The magnetic circuit of a small solenoid closes round the outside of its coil through this part. Heights count from its underside, which rests on plastic rings up to 34 mm across. The coil's bobbin, 35 mm across and 24.8 mm high, stands inside; a 2.5 mm steel washer, 43 mm across, lies on top with its underside at 26.5 mm and must be held there. Two towers, 7.4 mm wide and centred 21.5 mm either side of the axis, leave the bobbin 24.3 to 26.3 mm up. A 16 mm sleeve with a 15.1 mm steel plunger passes through the bottom; the pull at the open gap is 12 N. The housing round it narrows to 43.3 mm. 200,000 a year.

Low-carbon DC01, 1.5 mm thick, carries the flux and draws well. The cup is drawn twice, pierced, trimmed and zinc plated. At 43 mm outside it clears the housing.

A pull of 12 N over the plunger's 179 mm² means about 73 µWb. The narrowest section is the bottom's edge at the 16.2 mm hole, π × 16.2 × 1.5 = 76 mm², so it runs near 1 T before leakage.

The inside is 25 mm deep and leaves the bobbin 0.2 mm of play. The bottom corner has a 3 mm inside radius, two thicknesses, and the flat outside it still covers the 34 mm rings. Two rim notches, 8 mm wide and 4 mm deep, pass the towers. Between them, two 6 mm tabs rise through the washer and are staked 0.8 mm inward over it.

The model, in CadQuery:

```python
"""Flux cup. Mouth up. The flux washer lies on the rim, and two tabs are staked over it."""

import cadquery as cq

cup_d, cup_h, cup_t, cup_bend_r, cup_hole = 43, 26.5, 1.5, 3, 16.2
stake_w = 6
stake_h = 1.2
stake_depth = 0.8
notch_w, notch_depth, notch_r = 8, 4, 1.2  # in the cup's rim and the flux washer, for the bobbin's towers
flux_washer_t = 2.5


def stake_outline(inside, outside, width):
    """Two pieces of a ring between these radii, at the front and the back."""
    return (
        cq.Sketch()
        .circle(outside)
        .circle(inside, mode="s")
        .rect(width, 2 * cup_d, mode="i")
    )


staked = True

inside, outside = cup_d / 2 - cup_t, cup_d / 2
shift = stake_depth if staked else 0

cup = (
    cq.Workplane("XY")
    .circle(outside)
    .extrude(cup_h)
    .edges("<Z")
    .fillet(cup_bend_r + cup_t)
    .faces(">Z")
    .shell(-cup_t)
    .faces("<Z")
    .workplane()
    .hole(cup_hole)
)

notches = (
    cq.Workplane("XY")
    .box(2 * cup_d, notch_w, 2 * notch_depth)
    .edges("|X")
    .fillet(notch_r)
    .translate((0, 0, cup_h))
)
cup = cup.cut(notches)

for z, height, inward in ((cup_h, flux_washer_t, 0), (cup_h + flux_washer_t, stake_h, shift)):
    stakes = (
        cq.Workplane("XY", origin=(0, 0, z))
        .placeSketch(stake_outline(inside - inward, outside - inward, stake_w))
        .extrude(height)
    )
    cup = cup.union(stakes)

result = cup
```
